The main beams of a rail car are interrupted at each wheel, and the wheel throws scale and water at their open ends. Each end needs closing.

- The beam is a rectangular steel tube, 80 x 160 mm with a 6 mm wall. Its corners have a radius of 12 mm outside and 6 mm inside.
- The wheel's flange passes 15 mm from the tube's end.
- The closure must be tight for the life of the car, since the inside cannot be repainted.
- It carries no load.
- Nothing may stand out past the tube's outline, where other plates lie against it.
- Sixteen are needed a year.

A closure that has to stay tight for good is best welded on, so the shape follows from the weld. The plate is 74 x 154 mm and covers half of the tube's wall all round. The other 3 mm of wall is left as a ledge for the fillet weld, which then stays inside the tube's outline. The corner radius of 9 mm lies midway between the tube's inner and outer corners, so the ledge keeps its width there too.

With no load to carry, 3 mm of S235 is enough to weld to a 6 mm wall, and it leaves 12 mm to the turning flange. It is a plain laser-cut blank with no holes.

CAD program (CadQuery, mm):

```python
"""Beam plug. It shuts a beam against the dirt that the wheel throws."""

import cadquery as cq

BEAM_W = 80
BEAM_H = 160
BEAM_WALL = 6
BEAM_Z = 80
PLUG_T = 3

# It covers half the wall of a beam's end; the rest takes the weld.
plug = (
    cq.Workplane("XY")
    .center(0, BEAM_Z + BEAM_H / 2)
    .rect(BEAM_W - BEAM_WALL, BEAM_H - BEAM_WALL)
    .extrude(PLUG_T)
    .edges("|Z")
    .fillet(1.5 * BEAM_WALL)
)

result = plug
```
